Inside a servo, one deck separates motor from gears and locates both. Datum: underside z = 0, body centre; mm.
- Sits in a 38.3 x 18.0 rebate; cover rim at z = 3.2, its 38.1 x 17.8 opening, corners filled 5.5 each way, to be centred. A 0.6 O-ring lies round the deck's wall, from z = 2.73 to that rim. Clamp screws, 1.8, at (±17.55, ±7.4).
- x = -10.25: bearing, bore 6, width 3, from z = 5.2, side load 122 N. Potentiometer below: bush 4 x 4, shaft 3, ears at z = -3.7, screws at y = ±6.4.
- x = 0.55: bush, seat 3.2 x 1.5, flange on z = 1.5. Gear 14.5 across, z = 1.3 to 2.6, recessed 5.6 across up to z = 1.85 to clear the bush and its boss.
- x = 9.55: motor below, nose 5.4 x 1, M1.6 screws at y = ±5.5; pinion 4.7 across to z = 2.85, meshing with that gear. Above it, a 1.5 pin from z = 4; its gear, bored 7.8, rests at z = 8.2.
- 60 °C; 20,000 yearly.

Three shaft axes must stay in step, so I put every lower seat in one PA6-GF30 moulding with a 1.5 floor.

The bearing sits on a 5.99 journal, a slip fit, over a boss 7.2 across. At 122 N and 5.2 above the floor the hollow boss sees roughly 20 MPa nominal. Its foot is rounded 1.5, except where the gear's room cuts it; that edge needs testing.

Pin and motor share an axis, so a post bridges the pinion. Its chamber ends at z = 3.2 and the pin's hole at z = 4.0, leaving 0.8 between. The gear's room, radius 7.5, cuts into the post and opens the window where the two mesh.

A 0.8 thick lip centres the cover with 0.03 play. The clamp screws' holes are drilled afterwards, because the 0.47 wall outside them is too thin to fill.

The part in CadQuery (millimetres):

```python
"""Gear deck."""

import math
import cadquery as cq

LENGTH = 40.5
WIDTH = 20.2
DRAFT = 0.6  # degrees, on moulded walls
LEAD_IN = 0.3
INSIDE_R = 0.4  # inside corners of the mouldings
Z_SEAM = 25.2
SCREW_INSET = 2.7  # four case screws, from both walls
SCREW_X, SCREW_Y = LENGTH / 2 - SCREW_INSET, WIDTH / 2 - SCREW_INSET
CORNERS = [(sx, sy) for sx in (-1, 1) for sy in (-1, 1)]
MESH_1 = (0.3, 13, 47, 20, 0.3, 0.07)
MESH_4 = (0.6, 10, 26, 22.5, 0.2, 0.05)
X_OUTPUT = -10.25
X_CENTRE = X_OUTPUT + MESH_4[0] * (MESH_4[1] + MESH_4[2]) / 2
X_MOTOR = X_CENTRE + MESH_1[0] * (MESH_1[1] + MESH_1[2]) / 2
GEAR_1_FACE = 1.3
GEAR_2_FACE = 1.9
GEAR_GAP = 0.35  # between teeth that pass over each other; the hubs stop each gear well before it is used up
Z_GEAR_1 = 23.3
Z_GEAR_2 = Z_GEAR_1 + GEAR_1_FACE + GEAR_GAP
Z_OUTPUT = Z_GEAR_2 + GEAR_2_FACE + GEAR_GAP
BORE_LEAD_IN = 0.25
CENTRE_PIN_D = 2.0
END_PIN_D = 1.5
PIN_SLIP = 0.01
CENTRE_BUSH = (CENTRE_PIN_D + PIN_SLIP, 3.2, 4.2)  # bore, seat, flange
BUSH_L = 1.5
BUSH_GRIP = 0.025  # interference in the nylon; the seat's knurl stands above this size
BEARING_BORE = 6
BEARING_W = 3
RING_INNER_D = 7.2
BEARING_SLIP = 0.01  # the inner ring slides on, so that the bearing lifts off and no press force passes through the balls
NOSE_D, NOSE_H, NOSE_PLAY = 5.4, 1.0, 0.01
MOTOR_SCREW_Y = 5.5
MOTOR_THREAD = 1.6
POT_H = 4.3
POT_GAP = 0.2
POT_EAR_T, POT_SCREW_Y, POT_BOSS_D = 0.8, 6.4, 4.0
POT_BUSH_D, POT_BUSH_L = 4, 4
POT_SHAFT_D = 3
SLIP = 0.05
Z_DECK, DECK_FLOOR = 22.0, 1.5
DECK_PLAY = 0.03  # of the lip that sets the top cover
LIP_T, LIP_H = 0.8, 1.3
GEAR_1_ROOM_R, GEAR_1_ROOM_DEPTH, DECK_BOSS_D = 7.5, 0.5, 5.0
BOSS_ROOT_R = 1.5  # foot of the bearing's boss, which the bearing's side load bends
DRUM_D, Z_DRUM, Z_PINION_ROOM = 7.2, 26.2, 25.2
POST_D, Z_POST, POST_HOLE = 4.2, 30.2, 4.2
SPOT_D, SPOT_DEPTH = 3.6, 0.2  # seats of the motor screws
GATE_X, GATE_POST_D = -3.2, 1.8  # a post under the floor takes the gate, clear of every seat
WALL, CORNER_FILL, ROOM_R = 1.2, 5.5, 2
PILOT_D = 1.5
SEAL_INSET = WALL + DECK_PLAY
CLEARANCE_D = 2.0
Z_DECK_FLOOR = Z_DECK + DECK_FLOOR
Z_POT = Z_DECK - POT_GAP - POT_H
POT_BOSS_L = Z_DECK - Z_POT - POT_EAR_T
SCREWS = [(sx * SCREW_X, sy * SCREW_Y) for sx, sy in CORNERS]


def tan(degrees):
    return math.tan(math.radians(degrees))


def level(z, x=0, y=0):
    """A horizontal workplane at that height."""
    return cq.Workplane("XY", origin=(x, y, z))


def cone(bottom_r, top_r, height, x, y, z):
    """An upright cone that stands on (x, y, z)."""
    return cq.Workplane(obj=cq.Solid.makeCone(bottom_r, top_r, height, cq.Vector(x, y, z)))


def lead_in(diameter, size, x, z, way):
    """The cone that chamfers the mouth of a bore at (x, 0, z); the bore runs from there up (1) or down (-1)."""
    return cq.Workplane(
        obj=cq.Solid.makeCone(diameter / 2 + size, diameter / 2 - size, 2 * size, cq.Vector(x, 0, z), cq.Vector(0, 0, way))
    )


def seal_line(inset):
    """The body's section, set in by so much, with corners that curve round the case screws."""
    return cq.Sketch().rect(LENGTH - 2 * inset, WIDTH - 2 * inset).vertices().fillet(SCREW_INSET - inset).reset()


def octagon(inset):
    """The gear room of the top cover, whose corners are filled for the screws, set in by so much."""
    return (
        cq.Sketch()
        .rect(LENGTH - 2 * (WALL + inset), WIDTH - 2 * (WALL + inset))
        .vertices()
        .chamfer(CORNER_FILL - 2 * inset * (1 - math.sqrt(0.5)))
        .reset()
        .vertices()
        .fillet(ROOM_R - inset)
        .reset()
    )


def pinion_room():
    """The chamber under the deck's post: a pilot for the motor's nose, then room for the pinion."""
    radius, high = (NOSE_D + NOSE_PLAY) / 2, Z_PINION_ROOM - Z_DECK - NOSE_H
    pilot = level(0, X_MOTOR).circle(radius).extrude(NOSE_H)
    return pilot.union(cone(radius, radius - high * tan(4), high, X_MOTOR, 0, NOSE_H))


rim, shoulder, sunk = Z_SEAM - Z_DECK, Z_OUTPUT - Z_DECK, DECK_FLOOR - GEAR_1_ROOM_DEPTH

# tray, whose wall holds the upper case seal all round and whose corners the case screws clamp; its lip sets the top cover
deck = (
    level(LEAD_IN)
    .placeSketch(seal_line(SEAL_INSET))
    .extrude(rim - LEAD_IN)
    .union(level(LEAD_IN).placeSketch(seal_line(SEAL_INSET)).extrude(-LEAD_IN, taper=20))
    .copyWorkplane(level(rim))
    .pushPoints(SCREWS)
    .hole(CLEARANCE_D)
    .union(level(rim).placeSketch(octagon(DECK_PLAY)).extrude(LIP_H))
    .faces(">Z")
    .edges()
    .chamfer(LEAD_IN)
)
tray = (
    level(DECK_FLOOR)
    .placeSketch(octagon(DECK_PLAY + LIP_T))
    .extrude(rim + LIP_H)
    .faces("<Z")
    .edges()
    .fillet(INSIDE_R)
)
deck = deck.cut(tray)

# boss for the lower bearing, and the post that bridges the motor pinion; both make way for the first gear
for x, diameter, foot, top in (
    (X_OUTPUT, RING_INNER_D, Z_DECK_FLOOR, Z_OUTPUT),
    (X_MOTOR, DRUM_D, Z_DECK_FLOOR, Z_DRUM),
    (X_MOTOR, POST_D, Z_DRUM, Z_POST),
):
    deck = deck.union(cone(diameter / 2, diameter / 2 - (top - foot) * tan(DRAFT), top - foot, x, 0, foot - Z_DECK))
deck = (
    deck.edges("%CIRCLE")
    .filter(
        lambda e: abs(2 * e.radius() - RING_INNER_D) < 0.01
        and abs(e.Center().z - DECK_FLOOR) < 0.01
        and e.Center().x < X_CENTRE
    )
    .fillet(BOSS_ROOT_R)
)
room = (
    cone(GEAR_1_ROOM_R, GEAR_1_ROOM_R + 10 * tan(DRAFT), 10, X_CENTRE, 0, sunk)
    .faces("<Z")
    .edges()
    .fillet(INSIDE_R)
)
journal = (
    level(shoulder, X_OUTPUT)
    .circle((BEARING_BORE - BEARING_SLIP) / 2)
    .extrude(BEARING_W - 0.1)
    .faces(">Z")
    .edges()
    .chamfer(LEAD_IN)
)
deck = (
    deck.cut(room)
    .union(level(sunk, X_CENTRE).circle(DECK_BOSS_D / 2).extrude(BUSH_L - sunk))
    .union(journal)
    .faces(">Z")
    .edges()
    .chamfer(LEAD_IN)
    .cut(pinion_room())
)

# seats of the end pin and of the centre bush
deck = (
    deck.cut(level(Z_POST - Z_DECK, X_MOTOR).circle((END_PIN_D + PIN_SLIP) / 2).extrude(-POST_HOLE))
    .cut(lead_in(END_PIN_D + PIN_SLIP, BORE_LEAD_IN, X_MOTOR, Z_POST - Z_DECK, -1))
    .copyWorkplane(level(BUSH_L, X_CENTRE))
    .hole(CENTRE_BUSH[1] - BUSH_GRIP)
    .cut(lead_in(CENTRE_BUSH[1] - BUSH_GRIP, BORE_LEAD_IN, X_CENTRE, BUSH_L, -1))
    .copyWorkplane(level(DECK_FLOOR))
    .pushPoints([(X_MOTOR, side * MOTOR_SCREW_Y) for side in (-1, 1)])
    .cboreHole(MOTOR_THREAD + 0.2, SPOT_D, SPOT_DEPTH)
)

# the potentiometer's pilot and its two screw bosses
deck = (
    deck.cut(cone((POT_BUSH_D + SLIP) / 2 + 0.05, (POT_BUSH_D + SLIP) / 2, POT_BUSH_L + 0.3, X_OUTPUT, 0, 0))
    .cut(cone(POT_SHAFT_D / 2 + 0.3, POT_SHAFT_D / 2 + 0.2, shoulder + BEARING_W, X_OUTPUT, 0, 0))
    .cut(lead_in(POT_BUSH_D + SLIP + 0.1, LEAD_IN, X_OUTPUT, 0, 1))
)
for side in (-1, 1):
    deck = deck.union(
        cone(POT_BOSS_D / 2 - POT_BOSS_L * tan(DRAFT), POT_BOSS_D / 2, POT_BOSS_L, X_OUTPUT, side * POT_SCREW_Y, -POT_BOSS_L)
    )
deck = (
    deck.copyWorkplane(level(DECK_FLOOR))
    .pushPoints([(X_OUTPUT, side * POT_SCREW_Y) for side in (-1, 1)])
    .hole(PILOT_D)
    .union(cone(GATE_POST_D / 2 - POT_BOSS_L * tan(2), GATE_POST_D / 2, POT_BOSS_L, GATE_X, 0, -POT_BOSS_L))
)

result = deck
```
